The fixed foot of a bench-mounted robot arm houses the drive that turns the arm. Datum: bench plane z = 0, turning axis x = y = 0, front +x (mm).
- Bench: four M12 on a 160 square.
- Gear unit: fixed ring on a face at z 215, pilot bore 88, sixteen M6 on a 122 circle, screwed from below; a 170 ring turns above that face.
- Below it, a 65 bearing with its floor at z 211, and a 60 seal with its floor at z 203.
- The turning column starts at z 251.
- Motor: 80 square, upright at x −160, hung from a plate whose underside is at z 146; belt at z 166 to 180.
- Rear connector plate, 176 × 224.
- Two M10 range stops on top, at x −84, y ±58.
- Lifting: 63 kg on four M10 eye bolts with 17 shanks.
- Loads: 800 N m turning, 850 N m tilting.
- Room: 230 wide, 250 behind the axis.
- 400 a year.

The base must join a stiff column to a box for the motor, with a belt running between them. One hollow casting does both. Sand cores form the rooms, so I cast it in A356 and mill the fits, with 2 mm of stock on machined faces.

The column is 92 mm in radius with a 6 mm wall, which the 174 mm bore round the gear unit thins to 5 mm above the shelf. Its shelf, from z 199 to 215, carries the gear unit, and the sixteen screws pass through it from below. A 146 mm opening in the floor gives access to them. The bearing and seal seats are bored from above.

Tilting loads the two far bench bolts with 850/(2 × 0.18) = 2.4 kN each, which M12 carries easily. Hollows in the box's flanks let a spanner reach the rear pair.

The lifting threads are 19.5 mm deep, so that the eye bolts seat on their collars. A 16 mm rib ties each lifting boss to the shelf and feeds it in casting. The rear and the roof of the box are open, for the motor and its brake.

The part in CadQuery (millimetres):

```python
"""Base."""

import math
import cadquery as cq

STOCK = 2  # on cast faces that are machined
LEAD_IN = 0.5  # chamfer of seats, spigots and shaft ends
PLAY = 0.04
PITCH = {3: 0.5, 4: 0.7, 6: 1, 10: 1.5}
CLEARANCE = {6: 6.6}

# the strain-wave reducer, size 40
REDUCER_OUTER, REDUCER_LENGTH, REDUCER_PILOT = 170, 43, 88
INNER_PCD, INNER_COUNT = 122, 16
BEARING_OUTSIDE = 65  # 6810
SEAL_OUTSIDE = 60
FOOT, FOOT_HIGH, FOOT_SEAT, FOOT_BOLTS, FOOT_HOLE, DATUM = 200, 21, 17, 160, 13.5, 100  # four M12 on a square of 160
COLUMN_R, COLUMN_FOOT_R, COLUMN_KNEE, BASE_TOP, BASE_WALL = 92, 88, 175, 248, 6
BOX_HALF, BOX_REAR, BOX_STEP, BOX_TOP, BOX_FLOOR = 89, -217, -115, 234, 8
LIFT_PAD_X, LIFT_PAD_Z, LIFT_PAD_SPAN, PAD_Y = -10, 151, 80, 95
LIFT_RIB, LIFT_RIB_Y = 16, 70  # width and inner face of the ribs that tie the lifting bosses to the shelf, and feed them in casting
LIFT_DEEP = 19.5  # for the 17 long shank of a DIN 580 M10 eye bolt
WINDOW_X, WINDOW_Z, WINDOW = 8, 187, 38
RANGE_STOPS = [(-84, 58), (-84, -58)]  # two M10 for the stops that narrow J1's range (ISO 10218-1, 5.12), which catch the turntable's rib
HATCH_D, HATCH_SEAT, HATCH_DEEP, HATCH_PCD = 146, 176, 6, 161
J1_RING = 258
J1_SHELF = 199
J1_CENTRES = 160
J1_PLATE = 146


def circle_of(pcd, count, start=0):
    angles = [math.radians(start + 360 * k / count) for k in range(count)]
    return [(pcd / 2 * math.cos(a), pcd / 2 * math.sin(a)) for a in angles]


def corners_of(wide, high):
    return [(u * wide / 2, v * high / 2) for u in (1, -1) for v in (1, -1)]


def rounded(wide, high, r=0, at=(0, 0)):
    outline = cq.Sketch().rect(wide, high)
    if r:
        outline = outline.vertices().fillet(r)
    return outline.moved(cq.Location(cq.Vector(*at, 0)))


def polygon(points, r):
    return cq.Sketch().polygon([*points, points[0]]).vertices().fillet(r)


def posts(plane, points, d, low, high):
    """Round bosses or holes along the plane's normal."""
    return cq.Workplane(plane).workplane(offset=low).pushPoints(points).circle(d / 2).extrude(high - low)


def slab(plane, outline, low, high):
    """An outline extruded along the plane's normal."""
    return cq.Workplane(plane).workplane(offset=low).placeSketch(outline).extrude(high - low)


def tapped(body, plane, points, m, depth):
    """Tapped holes; the drill passes the tap by two pitches."""
    return (
        body.copyWorkplane(cq.Workplane(plane))
        .pushPoints(points)
        .cboreHole(m - PITCH[m], m, depth, depth + 2 * PITCH[m])
    )


J1_FACE = J1_RING - REDUCER_LENGTH
J1_BEARING, J1_SEAL, J1_LIP = J1_FACE - 4, J1_FACE - 12, 54  # the floors under the lower bearing and its seal, and the bore below them
J1_MOTOR = cq.Plane((-J1_CENTRES, 0, J1_PLATE), (1, 0, 0), (0, 0, 1))
J1_EARS = [(24, 57), (-24, 57), (-4, -57)]
BASE_REAR = cq.Plane((BOX_REAR, 0, (BOX_TOP + BOX_FLOOR) / 2), (0, -1, 0), (-1, 0, 0))  # x to the right as seen from behind, y up
BASE_LID = cq.Plane(((BOX_REAR + BOX_STEP) / 2, 0, BOX_TOP), (1, 0, 0), (0, 0, 1))
BASE_HATCH = cq.Plane((0, 0, HATCH_DEEP), (1, 0, 0), (0, 0, -1))
BASE_WINDOW = cq.Plane((WINDOW_X, -PAD_Y, WINDOW_Z), (1, 0, 0), (0, -1, 0))
TOP = cq.Plane((0, 0, BASE_TOP), (1, 0, 0), (0, 0, 1))
DATUM_FACE = cq.Plane((FOOT / 2, 0, 8), (0, 1, 0), (1, 0, 0))
LIFT_PADS = {side: cq.Plane((LIFT_PAD_X, side * PAD_Y, LIFT_PAD_Z), (1, 0, 0), (0, side, 0)) for side in (1, -1)}
LIFTING_HOLES = [(LIFT_PAD_SPAN / 2, 0), (-LIFT_PAD_SPAN / 2, 0)]
REAR_SCREWS = [(u, v) for u in (-81, 81) for v in (-104, -35, 35, 86)] + [(-40, 105), (40, 105), (0, -103)]
LID_SCREWS = [(u, v) for u in (-32, 6, 43) for v in (-80, 80)]


def bolt_recess(side, grown=0):
    """The hollow in the rear box that lets a spanner reach a rear foot bolt."""
    def outline(rear, top):
        return polygon([(30, -20), (30, top + grown), (rear - grown, top + grown), (rear - grown, -20)], 14)

    mouth, end = BOX_HALF + 1, 66 - grown
    return (
        cq.Workplane("XZ", origin=(0, side * mouth, 0))
        .placeSketch(outline(-124, 134), outline(-104, 88).moved(cq.Location(cq.Vector(0, 0, side * (mouth - end)))))
        .loft()
    )


def column(inset, low, high):
    return (
        cq.Workplane("XZ")
        .polyline([(0, low), (COLUMN_FOOT_R - inset, low), (COLUMN_R - inset, COLUMN_KNEE), (COLUMN_R - inset, high), (0, high)])
        .close()
        .revolve(360, (0, 0, 0), (0, 1, 0))
    )


def base_skin():
    foot = slab("XY", rounded(FOOT - 2, FOOT, 12, (-1, 0)), -STOCK, FOOT_HIGH).faces(">Z").edges().fillet(3)
    skin = (
        cq.Workplane("XZ")
        .polyline([(-20, BOX_FLOOR), (-20, BASE_TOP - 2), (BOX_STEP + 3, BASE_TOP - 2), (BOX_STEP + 3, BOX_TOP + STOCK),
                   (BOX_REAR - STOCK, BOX_TOP + STOCK), (BOX_REAR - STOCK, BOX_FLOOR)])
        .close()
        .extrude(BOX_HALF, both=True)
        .edges("|X").edges("<Z").fillet(5)
        .cut(bolt_recess(1))
        .cut(bolt_recess(-1))
        .union(foot)
        .union(slab("XY", rounded(8, DATUM, 0, (FOOT / 2 + STOCK - 4, 0)), -STOCK, FOOT_SEAT))
        .union(column(0, FOOT_HIGH - 1, BASE_TOP + STOCK))
        .union(cq.Workplane(obj=cq.Solid.makeCone(COLUMN_FOOT_R + 4, COLUMN_FOOT_R - 1, 6, cq.Vector(0, 0, FOOT_HIGH))))
    )
    for side in (1, -1):
        skin = skin.union(slab(LIFT_PADS[side], rounded(LIFT_PAD_SPAN + 26, 26, 12.9), -26, 0))
    return (
        skin.union(slab(BASE_WINDOW, rounded(WINDOW + 2, WINDOW + 2, 4), -14, 0))
        .union(posts("XY", RANGE_STOPS, 22, BASE_TOP - 4, BASE_TOP + STOCK))
    )


def base_room():
    wall, half = BASE_WALL, BOX_HALF - BASE_WALL
    outline = polygon([(-26, BOX_FLOOR + wall), (-26, BASE_TOP - 2 - wall), (BOX_STEP + 9, BASE_TOP - 2 - wall), (BOX_STEP + 9, BOX_TOP - 10),
                       (BOX_REAR + 9, BOX_TOP - 10), (BOX_REAR + 9, BOX_FLOOR + wall)], 4)
    room = (
        slab("XZ", outline, -half, half)
        .cut(bolt_recess(1, wall - 1))
        .cut(bolt_recess(-1, wall - 1))
        .cut(posts("XY", [(0, 0)], 2 * COLUMN_R + 2, J1_SHELF, BASE_TOP))
        .cut(posts("XY", [(0, 0)], 2 * COLUMN_R + 14, 0, FOOT_HIGH - 4))
    )
    for side in (1, -1):  # ledges for the motor plate
        room = room.cut(slab(J1_MOTOR, rounded(70, 50, 6, (0, side * 71)), -12, -STOCK))
    room = (
        room.cut(posts("XY", RANGE_STOPS, 22, BASE_TOP - 24, BASE_TOP))
        .cut(posts(J1_MOTOR, J1_EARS, 18, -10, STOCK))
        .cut(posts(J1_MOTOR, J1_EARS, 12.5, -22.5, -10))
        .union(column(wall, FOOT_HIGH - 4, J1_SHELF - STOCK))
    )
    for side in (1, -1):  # a boss behind each lifting hole, and its rib
        room = room.cut(posts(LIFT_PADS[side], LIFTING_HOLES, 20, -LIFT_DEEP - 8.5, 0))
        for x, _ in LIFTING_HOLES:
            rib = rounded(LIFT_RIB, 2 * (PAD_Y - LIFT_RIB_Y), 4, (LIFT_PAD_X + x, side * PAD_Y))
            room = room.cut(slab("XY", rib, LIFT_PAD_Z, J1_FACE))
    return (
        room.union(posts("XY", [(0, 0)], HATCH_D, -20, FOOT_HIGH))
        .union(slab(BASE_REAR, rounded(148, 194, 12), -12, 20))
        .union(slab(BASE_LID, rounded(85, 144, 12, (4.5, 0)), -12, 20))
        .union(posts(BASE_WINDOW, [(0, 0)], 22, -16, 15))
    )


def reducer_bore():
    """The reducer's well with its spigot, and the seats of the lower bearing and its seal."""
    spigot = J1_FACE + 3
    lip, seal, bearing = J1_LIP / 2, SEAL_OUTSIDE / 2, BEARING_OUTSIDE / 2
    pilot, well = (REDUCER_PILOT - PLAY) / 2, REDUCER_OUTER / 2 + 2
    return (
        cq.Workplane("XZ")
        .polyline([
            (0, J1_SHELF - 3), (lip, J1_SHELF - 3), (lip, J1_SEAL),
            (seal, J1_SEAL), (seal, J1_BEARING - LEAD_IN), (seal + LEAD_IN, J1_BEARING),
            (bearing, J1_BEARING), (bearing, spigot - LEAD_IN), (bearing + LEAD_IN, spigot),
            (pilot, spigot), (pilot, J1_FACE), (well, J1_FACE),
            (well, BASE_TOP + STOCK + 1), (0, BASE_TOP + STOCK + 1),
        ])
        .close()
        .revolve(360, (0, 0, 0), (0, 1, 0))
    )


blank = base_skin().cut(base_room())

# the underside, with the hatch's seat and the foot bolts
piece = (
    blank.cut(slab("XY", rounded(FOOT + 10, FOOT + 10), -STOCK - 1, 0))
    .cut(posts("XY", [(0, 0)], HATCH_SEAT, -STOCK - 1, HATCH_DEEP))
    .cut(posts("XY", corners_of(FOOT_BOLTS, FOOT_BOLTS), FOOT_HOLE, -STOCK, FOOT_HIGH + 1))
)
piece = tapped(piece, BASE_HATCH, circle_of(HATCH_PCD, 6), 4, 9.5)

# the top, with the reducer's well and screws
inner_circle = circle_of(INNER_PCD, INNER_COUNT, 180 / INNER_COUNT)
piece = (
    piece.cut(slab(TOP, rounded(2 * COLUMN_R + 8, 2 * COLUMN_R + 8), 0, STOCK + 1))
    .cut(reducer_bore())
    .cut(posts("XY", inner_circle, 18, J1_SHELF - STOCK - 1, J1_SHELF))
    .cut(posts("XY", inner_circle, CLEARANCE[6], J1_SHELF - 1, J1_FACE + 0.1))
)
piece = tapped(piece, TOP, RANGE_STOPS, 10, 16)

# the rear box: lid, motor plate and rear cover
piece = (
    piece.cut(slab(BASE_LID, rounded(120, 2 * BOX_HALF + 24, 0, (-8, 0)), 0, STOCK + 1))
    .cut(posts(J1_MOTOR, J1_EARS, 20, 0, BOX_TOP - J1_PLATE + 1))
    .cut(slab(BASE_REAR, rounded(2 * BOX_HALF + 4, BOX_TOP), 0, STOCK + 1))
)
piece = tapped(piece, J1_MOTOR, J1_EARS, 6, 24.5)
piece = tapped(piece, BASE_LID, LID_SCREWS, 4, 9.5)
piece = tapped(piece, BASE_REAR, REAR_SCREWS, 4, 11.5)

# the datum edge
piece = piece.cut(slab(DATUM_FACE, rounded(DATUM + 4, 24), 0, STOCK + 1))

# notches that are milled from the side, for the foot bolts' heads; they run on to the foot's ends
for side in (1, -1):
    for way in (1, -1):
        seat = cq.Plane((way * FOOT_BOLTS / 2, side * FOOT / 2, FOOT_SEAT), (-side, 0, 0), (0, side, 0))
        notch = rounded(26 + 2 * 5 + 6.5, 14, 5, (-6.5 * side * way / 2, 14 / 2))
        piece = piece.cut(slab(seat, notch, -(FOOT / 2 - FOOT_BOLTS / 2 + 13), 0.5))

for side in (1, -1):
    piece = tapped(piece, LIFT_PADS[side], LIFTING_HOLES, 10, LIFT_DEEP)
piece = tapped(piece, BASE_WINDOW, corners_of(WINDOW - 9, WINDOW - 9), 3, 6)

result = piece
```
